- Closes a steering servo's gear room, carries its output and hangs it in the car.
- Datum: x from the case's middle, z from the seam, where it meets a 20 x 8.5 mm case, tapered to 19.85 x 8.35 here, with a lip 7.1 wide and 0.6 high from x 1.3 to 9.2.
- At x ±8.95, y ±3.2: two M1 thread-forming screws reaching z 3 where x and y share a sign; 1 mm pegs, 1.8 high, in the other corners.
- Output, x -5.7: wheel 6.9 across, z 2.2 to 5.9; 40° lug, toward -x at mid-travel, radius 3.4, up to z 7.06; shoulder z 7.16; journal 4.06 above. Stop it at ±95°.
- Pin 1 mm, x -1.075, tip z 7.2; its gear is 6.9 across up to z 1.95, then 3.35 up to z 5.9.
- Pin 0.8 mm, x 3.035, tip z 4.3; its gear ends at z -0.5.
- Horn turns above z 8.
- Chassis screws 24 mm apart, 1.6 mm pilots, rim at z 0.
- Loads: 0.059 N m on the stops; 7 N sideways at z 10.8.
- 200,000 yearly.

The 6.9 mm wheels leave only 0.6 mm for the long walls, so I mould the cover in PA6, which fills them. One core forms the output's bore and both pin sockets, which keeps them in line.

A turret rises over the output. Its 0.6 mm roof holds a 4.1 mm bore, 0.04 over the journal, and its underside takes the shoulder's thrust. Inside, a 230° track leaves the 40° lug 190° of travel; its end faces are the stops. A lower hump covers the longer pin, and the highest point, a ring on that hump, stays at z 7.9 under the horn.

The short pin's gear ends below the seam, so half of that pin's boss runs on down to within 0.04 mm of it and keeps it in place. Peg holes are only 0.02 mm loose, since they line up the bearings. Screw pilots are 0.8 mm wide and 3.5 deep. The ears are 1.2 mm thick with half-round ends, 27.6 mm over both.

The part in CadQuery (millimetres):

```python
"""Top cover. Here z counts from the base of the case, so the seam, the brief's z 0, lies at 14.6."""

import math
import cadquery as cq

CASE_L = 20
CASE_T = 8.5
CORNER_R = 0.5
EDGE_R = 0.4
UPPER_SEAM = 14.6
SHOULDER = 19.5
SHOULDER_R = 2  # the rounded corner over the motor
WALL = 0.7
GEAR_WALL = 0.6  # the top cover's long walls and the turret's roof
DRAFT = 0.5
INNER_R = 0.25
FLOOR_R = 0.18  # where floors and ceilings meet the walls
PLAY = 0.1  # over the pins
LEAD_IN = 0.15  # at the mouths of small holes
CHAMFER = 0.1  # at the mouth of pin 1's socket
EDGE_BREAK = 0.05  # at holes with thin walls
TURRET_R = 4.3
TURRET_TOP = 22.4
HUMP_R = 3.2
HUMP_TOP = 22.2
HUMP_EDGE_R = 1
RING_D = 2.2
RING_H = 0.3
DIMPLE_D = 1.3
DIMPLE_H = 0.2
DOME_D = 2.6
DOME_H = 1
DOME_EDGE_R = 0.7
EAR_SPAN = 27.6
EAR_W = 8
EAR_T = 1.2
EAR_PITCH = 24
EAR_HOLE = 1.6  # pilot for the chassis screws
SCREW_INSET = 1.05
SCREW_PILOT = 0.8
PILOT_DEPTH = 3.5
POST_R = 0.95
PEG_D = 1
PEG_PLAY = 0.02  # the pegs keep the cover's bearings in line with the deck's
PEG_HOLE_DEPTH = 3.3
CORNERS = [(sx, sy) for sx in (-1, 1) for sy in (-1, 1)]
SCREW_CORNERS = [(1, 1), (-1, -1)]
PEG_CORNERS = [(1, -1), (-1, 1)]


class Mesh:
    def __init__(self, module, pinion, wheel, shifts, face):
        self.module = module
        self.pinion = pinion
        self.wheel = wheel
        self.shifts = shifts  # of pinion and wheel, in modules
        self.face = face  # width of the wheel

    @property
    def centres(self):
        return self.module * ((self.pinion + self.wheel) / 2 + sum(self.shifts))


MESH_1 = Mesh(0.15, 9, 32, (0.45, -0.45), 0.8)  # motor to gear 1
MESH_2 = Mesh(0.15, 10, 45, (0.5, -0.5), 0.9)  # gear 1 to gear 2
MESH_3 = Mesh(0.2, 13, 33, (0.275, -0.15), 1.2)  # gear 2 to gear 3
MESH_4 = Mesh(0.25, 11, 26, (0.2, -0.2), 1.8)  # gear 3 to gear 4
MESH_5 = Mesh(0.25, 11, 26, (0.2, -0.2), 3.7)  # gear 4 to the output
HUB_PLAY = 0.04  # at each end of a hub: a stack of two gears floats 0.12
WHEEL_GAP = 0.25  # between wheels that pass over each other; their float takes 0.16 of it at most
OUTPUT_X = -5.7
SWELL_ROOM = 0.015  # the two fine meshes are moulded so much closer, as the nylon grows in room air
PIN_2_X = OUTPUT_X + MESH_5.centres
PIN_1_X = PIN_2_X + MESH_2.centres - SWELL_ROOM
UNDER_DECK = 10.9
DECK_T = 1
DECK_Z = UNDER_DECK + DECK_T
GEAR_2_Z = DECK_Z + WHEEL_GAP
GEAR_3_Z = GEAR_2_Z + MESH_2.face + WHEEL_GAP
GEAR_4_Z = GEAR_3_Z + MESH_3.face + WHEEL_GAP
OUTPUT_Z = GEAR_4_Z + MESH_4.face + WHEEL_GAP
GEAR_1_TOP = GEAR_3_Z + MESH_1.face
GEAR_4_TOP = OUTPUT_Z + MESH_5.face
HUMP_CEILING = GEAR_4_TOP + WHEEL_GAP
TURRET_CEILING = TURRET_TOP - GEAR_WALL
TURRET_ROOM_R = CASE_T / 2 - WALL
HUMP_ROOM_R = 2.2
PIN_BOSS_D = 2.4
PIN_THRUST_D = 2.1  # the faces that gears 2 and 4 run against
PIN_1_D, PIN_1_L, PIN_1_Z = 0.8, 7.8, 11.1
PIN_2_D, PIN_2_L, PIN_2_Z = 1, 11.8, 10  # its tip bears on the cover with 13 MPa at stall
PIN_1_SEAT = 1.2  # length in the top cover
OUTPUT_BORE = 4.1
COLLAR_D = 4.6  # thrust face under the turret's ceiling
LUG_ANGLE = 40
TRAVEL = 95  # each way, to the stops


def at_corners(corners, inset=SCREW_INSET):
    return [(sx * (CASE_L / 2 - inset), sy * (CASE_T / 2 - inset)) for sx, sy in corners]


def cylinder(x, z, radius, height):
    return cq.Workplane("XY", origin=(x, 0, z)).circle(radius).extrude(height)


def tapered_block(length, width, radius, height, taper=DRAFT):
    """A block on the seam with rounded corners and drafted sides."""
    outline = cq.Sketch().rect(length, width).vertices().fillet(radius)
    return cq.Workplane("XY", origin=(0, 0, UPPER_SEAM)).placeSketch(outline).extrude(height, taper=taper)


def shouldered_block(length, right, bottom, top, radius):
    """A block wider than the case, rounded along its upper edge over the motor."""
    return (
        cq.Workplane("XY")
        .box(length, 2 * CASE_T, top - bottom, centered=(False, True, False))
        .translate((right - length, 0, bottom))
        .edges(">X and >Z")
        .fillet(radius)
    )


def sector(radius, angle, x, z, height):
    """A sector about -x."""
    half = math.radians(180 - angle / 2)
    end_x, end_y = radius * math.cos(half), radius * math.sin(half)
    return (
        cq.Workplane("XY", origin=(x, 0, z))
        .moveTo(0, 0)
        .lineTo(end_x, end_y)
        .threePointArc((-radius, 0), (end_x, -end_y))
        .close()
        .extrude(height)
    )


def bore(diameter, mouth, floor, lead_in=LEAD_IN):
    """A round hole on the z axis from its chamfered mouth to its floor."""
    return (
        cq.Workplane("XZ")
        .polyline([(0, mouth), (diameter / 2 + lead_in, mouth), (diameter / 2, mouth + lead_in), (diameter / 2, floor), (0, floor)])
        .close()
        .revolve(360, (0, 0, 0), (0, 1, 0))
    )


def top_cover_room():
    """The gear chamber: the room under the shoulder, and those in the turret and the hump."""
    ceiling = SHOULDER - WALL
    height = ceiling - UPPER_SEAM
    post = SCREW_INSET + POST_R
    # the middle of the room, between the rounded posts
    room = cq.Workplane("XY", origin=(0, 0, UPPER_SEAM)).box(CASE_L - 2, CASE_T - 2, height, centered=(True, True, False))
    for x, y in at_corners(CORNERS, 0):
        room = room.cut(tapered_block(2 * post, 2 * post, POST_R, height, -DRAFT).translate((x, y, 0)))
    # out to the end walls and to the long walls
    room = room.union(tapered_block(CASE_L - 2 * WALL, CASE_T - 2 * post, INNER_R, height))
    room = room.union(tapered_block(CASE_L - 2 * post, CASE_T - 2 * GEAR_WALL, INNER_R, height))
    room = room.faces(">Z").edges().fillet(FLOOR_R)
    room = room.intersect(shouldered_block(CASE_L, CASE_L / 2 - WALL, 0, ceiling, SHOULDER_R - WALL))
    for x, radius in ((OUTPUT_X, TURRET_ROOM_R), (PIN_2_X, HUMP_ROOM_R)):
        room = room.union(cylinder(x, ceiling - FLOOR_R, radius, HUMP_CEILING - ceiling + FLOOR_R))
    # track of the stop lug; its two end faces are the stops
    track = cylinder(OUTPUT_X, HUMP_CEILING, COLLAR_D / 2 + LEAD_IN, TURRET_CEILING - HUMP_CEILING).union(
        sector(TURRET_ROOM_R, 2 * TRAVEL + LUG_ANGLE, OUTPUT_X, HUMP_CEILING, TURRET_CEILING - HUMP_CEILING)
    )
    return room.union(track)


ceiling = SHOULDER - WALL
cover = shouldered_block(CASE_L + WALL, CASE_L / 2, UPPER_SEAM, SHOULDER, SHOULDER_R)
# turret over the output, hump over pin 2, dome over pin 1
for x, radius, top, edge in ((OUTPUT_X, TURRET_R, TURRET_TOP, EDGE_R), (PIN_2_X, HUMP_R, HUMP_TOP, HUMP_EDGE_R), (PIN_1_X, DOME_D / 2, SHOULDER + DOME_H, DOME_EDGE_R)):
    hump = (
        cq.Workplane("XY", origin=(x, 0, SHOULDER))
        .circle(radius)
        .extrude(top - SHOULDER, taper=DRAFT)
        .faces(">Z")
        .edges()
        .fillet(edge)
    )
    cover = cover.union(hump)
cover = cover.intersect(tapered_block(CASE_L, CASE_T, CORNER_R, TURRET_TOP))
cover = cover.union(cylinder(PIN_2_X, HUMP_TOP, RING_D / 2, RING_H))
cover = cover.cut(cylinder(PIN_2_X, HUMP_TOP + RING_H, DIMPLE_D / 2, -DIMPLE_H))
# ears
ears = (
    cq.Workplane("XY", origin=(0, 0, UPPER_SEAM))
    .slot2D(EAR_SPAN, EAR_W)
    .pushPoints([(-EAR_PITCH / 2, 0), (EAR_PITCH / 2, 0)])
    .circle(EAR_HOLE / 2)
    .extrude(EAR_T)
)
cover = cover.union(ears).cut(top_cover_room())
# boss of pin 1; its far half runs on down and keeps gear 1 in place
boss_z = PIN_1_Z + PIN_1_L - PIN_1_SEAT
cover = cover.union(cylinder(PIN_1_X, boss_z, PIN_BOSS_D / 2, ceiling - boss_z))
boss_end = GEAR_1_TOP + HUB_PLAY
inset = (boss_z - boss_end) * math.tan(math.radians(DRAFT))
outer_r, inner_r = PIN_BOSS_D / 2, PIN_1_D / 2 + LEAD_IN
sleeve = (
    cq.Workplane("XZ", origin=(PIN_1_X, 0, 0))
    .polyline([(inner_r, boss_z), (outer_r, boss_z), (outer_r - inset, boss_end), (inner_r + inset, boss_end)])
    .close()
    .revolve(360, (0, 0, 0), (0, 1, 0))
)
far_half = (
    cq.Workplane("XZ", origin=(PIN_1_X, 0, 0))
    .polyline([(0, boss_z), (PIN_BOSS_D, boss_z), (PIN_BOSS_D, boss_end), (inset, boss_end)])
    .close()
    .extrude(PIN_BOSS_D, both=True)
)
cover = cover.union(sleeve.intersect(far_half))
cover = cover.cut(bore(PIN_1_D, boss_z, PIN_1_Z + PIN_1_L + PLAY, CHAMFER).translate((PIN_1_X, 0, 0)))
# boss of pin 2, which gear 4 runs against
cover = cover.union(cylinder(PIN_2_X, GEAR_4_TOP + HUB_PLAY, PIN_THRUST_D / 2, WHEEL_GAP - HUB_PLAY))
cover = cover.cut(bore(PIN_2_D, GEAR_4_TOP + HUB_PLAY, PIN_2_Z + PIN_2_L + PLAY, EDGE_BREAK).translate((PIN_2_X, 0, 0)))
cover = cover.cut(bore(OUTPUT_BORE, TURRET_CEILING, TURRET_TOP, EDGE_BREAK).translate((OUTPUT_X, 0, 0)))
for x, y in at_corners(SCREW_CORNERS):
    cover = cover.cut(bore(SCREW_PILOT, UPPER_SEAM, UPPER_SEAM + PILOT_DEPTH).translate((x, y, 0)))
for x, y in at_corners(PEG_CORNERS):
    cover = cover.cut(bore(PEG_D + PEG_PLAY, UPPER_SEAM, UPPER_SEAM + PEG_HOLE_DEPTH, EDGE_BREAK).translate((x, y, 0)))

result = cover
```
